The bottom cover closes a hobby servo, 23.5 x 11.5 mm in plan, at a joint 3.6 above its underside, where the housing above has a lip 0.4 thick and 0.6 deep, flush with a 9.9 wide inside, 17 long on both sides and 5 long at the +x end. A 21.6 x 9.6 x 0.8 board, its corners cut out to 1.55 round the screw centres, lies in it with its underside at z = 1.5 and soldered pins down to 1.1, and passes on a 50 N push from two feet at x = -5.9 from the middle, y = ±4.35. A flat lead 2.9 wide leaves over the board at the -x end, pressed from above by a 4.3 wide tongue, and four 1.2 screws with heads 2 across and 0.7 high enter from below at x = ±10.35, y = ±4.35 and must not stand proud; 30,000 a year.

The 50 N push is the main load, so the board gets firm support right under the two feet. Two ribs taper from 1.2 mm at the floor to a 0.4 crest that stands 0.1 above the board's underside. The crest crushes on closing, which takes up the tolerance: a 0.8 board is commonly made to ±10%, and with a crest of only 0.03 one 0.08 thin would lie 0.05 clear of the ribs, which then wouldn't back the push. A crest of 0.1 still grips that board by 0.02, and its height is to be set in the mould on the first samples. 25 N on 0.4 x 0.8 is 78 MPa, so it may bed further. Corner ledges stop 0.1 short of the board, so the ribs touch first.

The cover is a shallow tray moulded in PA6-GF30, with a 0.8 floor that stays 0.3 below the soldered pins. Its rebate gives the lip 0.05 at the sides and 0.2 in depth, so the outer faces meet. The lead's notch starts level with the board's top and is 4.4 wide; its sides lean by 5 degrees because the two mould halves shut against each other there.

Each corner is notched 1 mm high underneath, which sinks the 0.7 screw heads by 0.3.

CAD program (build123d, mm):

```python
"""Bottom cover."""

from math import radians, tan
from build123d import *

LENGTH = 23.5
WIDTH = 11.5
WALL, INSIDE_R = 0.8, 0.25
CORNER_R = 0.6
FOOT_R = 0.8
DRAFT = 0.5
SHUT_OFF_DRAFT = 5
LOWER_SEAM = 3.6
HEAD_NOTCH_H, HEAD_NOTCH_R = 1, 1.15
SCREW_INSET = 1.4
SCREW_BOSS_R = 1.35
SCREW_HOLE_D = 1.35
LIP_T, LIP_H, LIP_GAP, SIDE_LIP_L, END_LIP_L = 0.4, 0.6, 0.05, 17, 5  # stepped lower joint
LEDGE_R = 2.1  # corner ledges under the board
REST_BASE, REST_CREST, REST_CRUSH = 1.2, 0.4, 0.1  # two crush ribs carry the board under the two feet, even one 0.08 thin
END_ROOM = 0.2
OUTPUT_X = -5.9
POT_W = 8  # between the two feet
BOARD_Z = 1.5
BOARD_PLAY = 0.1
BOARD_T = 0.8
BOARD_TOP = BOARD_Z + BOARD_T
LEAD_NOTCH_W = 4.4
SCREW_PLACES = [(sx * (LENGTH / 2 - SCREW_INSET), sy * (WIDTH / 2 - SCREW_INSET)) for sx in (-1, 1) for sy in (-1, 1)]
ON_BASE = (Align.CENTER, Align.CENTER, Align.MIN)


def level(z):
    return Plane.XY.offset(z)


def underside(z):
    """A sketch plane that looks down."""
    return Plane((0, 0, z), x_dir=(1, 0, 0), z_dir=(0, 0, -1))


def corner_patches(radius):
    """The four corners of the footprint, each rounded about its screw."""
    with BuildSketch(mode=Mode.PRIVATE) as patches:
        with GridLocations(LENGTH, WIDTH, 2, 2):
            RectangleRounded(2 * (SCREW_INSET + radius), 2 * (SCREW_INSET + radius), radius)
    return patches.sketch


def room_outline(boss_radius, gap=0):
    """The inside of the case at a seam, between the four screw bosses."""
    bosses = corner_patches(boss_radius + gap)
    with BuildSketch(mode=Mode.PRIVATE) as room:
        Rectangle(LENGTH - 2 * (WALL + gap), WIDTH - 2 * (WALL + gap))
        add(bosses, mode=Mode.SUBTRACT)
    return room.sketch


def drafted(outline, start, end, angle=DRAFT):
    """An outline drawn from one height to another, narrowing as it goes."""
    with BuildPart(mode=Mode.PRIVATE) as prism:
        extrude(level(start) * outline, amount=abs(end - start), dir=(0, 0, end - start))
        draft(prism.faces().filter_by(lambda f: abs(f.normal_at().Z) < 0.5), level(start), angle if end > start else -angle)
    return prism.part


def hollow(outline, mouth, floor):
    """A drafted pocket with its floor rounded into its walls."""
    with BuildPart(mode=Mode.PRIVATE) as pocket:
        add(drafted(outline, mouth, floor))
        fillet(pocket.edges().group_by(Axis.Z)[-1 if floor > mouth else 0], INSIDE_R)
    return pocket.part


def lip_outline(gap=0):
    """The inner half of the wall along both sides and the +x end; with a gap, the rebate that takes it."""
    with BuildSketch(mode=Mode.PRIVATE) as lip:
        with GridLocations(0, WIDTH - 2 * WALL + LIP_T, 1, 2):
            Rectangle(SIDE_LIP_L + 2 * gap, LIP_T + 2 * gap)
        with Locations((LENGTH / 2 - WALL + LIP_T / 2, 0)):
            Rectangle(LIP_T + 2 * gap, END_LIP_L + 2 * gap)
    return lip.sketch


def lead_notch_outline():
    """The lead's way out, seen on the end wall; its sides lean, as the two mould halves shut there."""
    top = LEAD_NOTCH_W / 2 + (LOWER_SEAM - BOARD_TOP) * tan(radians(SHUT_OFF_DRAFT))
    with BuildSketch(Plane.YZ.offset(-LENGTH / 2), mode=Mode.PRIVATE) as notch:
        Polygon((-LEAD_NOTCH_W / 2, BOARD_TOP), (LEAD_NOTCH_W / 2, BOARD_TOP), (top, LOWER_SEAM), (-top, LOWER_SEAM), align=None)
    return notch.sketch


room, rebate, lead_notch = hollow(room_outline(SCREW_BOSS_R), LOWER_SEAM, WALL), lip_outline(LIP_GAP), lead_notch_outline()
ledges, notches = corner_patches(LEDGE_R), corner_patches(HEAD_NOTCH_R)
with BuildPart() as cover:
    with BuildSketch(underside(LOWER_SEAM)):
        RectangleRounded(LENGTH, WIDTH, CORNER_R)
    extrude(amount=LOWER_SEAM, taper=DRAFT)
    # room for the board, with a ledge in each corner
    add(room, mode=Mode.SUBTRACT)
    with BuildSketch(level(WALL)):
        add(ledges)
        Rectangle(LENGTH - WALL, WIDTH - WALL, mode=Mode.INTERSECT)
    extrude(amount=BOARD_Z - BOARD_PLAY - WALL)
    # crush ribs, which take the push from the two feet through the board
    for side in (-1, 1):
        with BuildSketch(Plane.XZ.offset(side * POT_W / 2)):
            section = [(REST_BASE / 2, WALL), (REST_CREST / 2, BOARD_Z + REST_CRUSH)]
            Polygon(*[(OUTPUT_X + x, z) for x, z in section], *[(OUTPUT_X - x, z) for x, z in reversed(section)], align=None)
        extrude(amount=side * (WIDTH - WALL - POT_W) / 2)
    # rebate for the lip of the housing above and notch for the lead
    with BuildSketch(level(LOWER_SEAM)):
        add(rebate)
    extrude(amount=-LIP_H - END_ROOM, mode=Mode.SUBTRACT)
    extrude(lead_notch, amount=2 * WALL, both=True, mode=Mode.SUBTRACT)
    # corner notches for the screw heads
    with BuildSketch():
        add(notches)
    extrude(amount=HEAD_NOTCH_H, mode=Mode.SUBTRACT)
    fillet(cover.edges().group_by(Axis.Z)[0].filter_by(lambda e: e.length > WIDTH / 2), FOOT_R)
    with Locations(*SCREW_PLACES):
        Cylinder(SCREW_HOLE_D / 2, LOWER_SEAM, align=ON_BASE, mode=Mode.SUBTRACT)

result = cover.part
```
